Background: a reactor's upper and lower yokes are held together across limbs with air gaps. Six of these parts do it, three at the front and three at the rear.

Requirements, measured from the lower bolt's axis:
- Upper bolt axis 142.1 mm above. It may settle 1 mm higher or lower, because the gaps are adjusted at assembly.
- Both bolts are M6 in insulating tubes of 8 mm outside diameter.
- The part lies against the yokes' faces. Each yoke is 35 mm high, centred on its bolt; don't stand out beyond them.
- Between the yokes it passes through a bobbin, in a space 35.6 mm wide and 2.1 mm deep.
- The limb behind it carries 50 Hz flux, which must not be led past the gaps.
- Tension 500 N from the assembly press.
- It also bonds the upper frame to earth through its clamped faces.

Ordinary steel would bridge the air gaps magnetically, so the plate is stainless 304. It needs no paint, and its bare faces carry the earth bond. One press stroke pierces and blanks it.

At 1.5 mm thick it leaves 0.6 mm of the 2.1 mm space. At 32 mm wide it has 1.8 mm on each side. The weakest section is beside a hole: (32 − 8.5) × 1.5 = 35 mm², so 500 N gives 14 MPa.

The lower hole is round, 8.5 mm for the 8 mm tube, and fixes the plate's height. The upper one is a slot 11.5 mm long, which lets the tube move 1.75 mm each way, more than the 1 mm asked. With a round hole there, the plate and not the gaps would set the yoke's height. The slot's end takes no pull, so the 500 N passes by friction under the upper bolt. At a coefficient of 0.15 that needs 500 / 0.15 = 3.3 kN of clamping; an M6 bolt of class 8.8, fully tightened, gives about 9 kN.

The length of 170 mm ends about 3.5 mm inside the yokes' outer edges. The corners are rounded to 2 mm.

The part in OpenSCAD (millimetres):

```openscad
// Tie plate. The origin is midway between the bolts' axes, on the face that lies against the yokes; +y is up.
// LOW_BOLT and TOP_BOLT are heights above the reactor's mounting face.

$fn = 96;

LIMB = 35;
BLOCKS = 3;
BLOCK = 34.5;
SPACER_T = 0.8;  // the top spacers are picked from 0.5 to 1.2 to trim the inductance
GLUE = 0.05;
GAP = SPACER_T + 2 * GLUE;  // four in a limb
WINDOW = BLOCKS * BLOCK + (BLOCKS + 1) * GAP;
LOW_BOLT = 20;
TOP_BOLT = LOW_BOLT + WINDOW + LIMB;
MID = (LOW_BOLT + TOP_BOLT) / 2;
BOLT_HOLE = 8.5;
TIE_W = 32;
TIE_T = 1.5;
TIE_L = 170;  // the tie plates run through the bobbins from bolt to bolt
TIE_R = 2;
TIE_SLOT = BOLT_HOLE + 3;  // their upper hole lets the top yoke be pressed down on the gaps

module rounded_rectangle(w, l, r) {
    offset(r)
        square([w - 2 * r, l - 2 * r], center = true);
}

// slot along y, length over its round ends
module slot(length, d) {
    hull()
        for (s = [-1, 1])
            translate([0, s * (length - d) / 2])
                circle(d = d);
}

linear_extrude(TIE_T)
    difference() {
        rounded_rectangle(TIE_W, TIE_L, TIE_R);
        translate([0, LOW_BOLT - MID])
            circle(d = BOLT_HOLE);
        translate([0, TOP_BOLT - MID])
            slot(TIE_SLOT, BOLT_HOLE);
    }
```
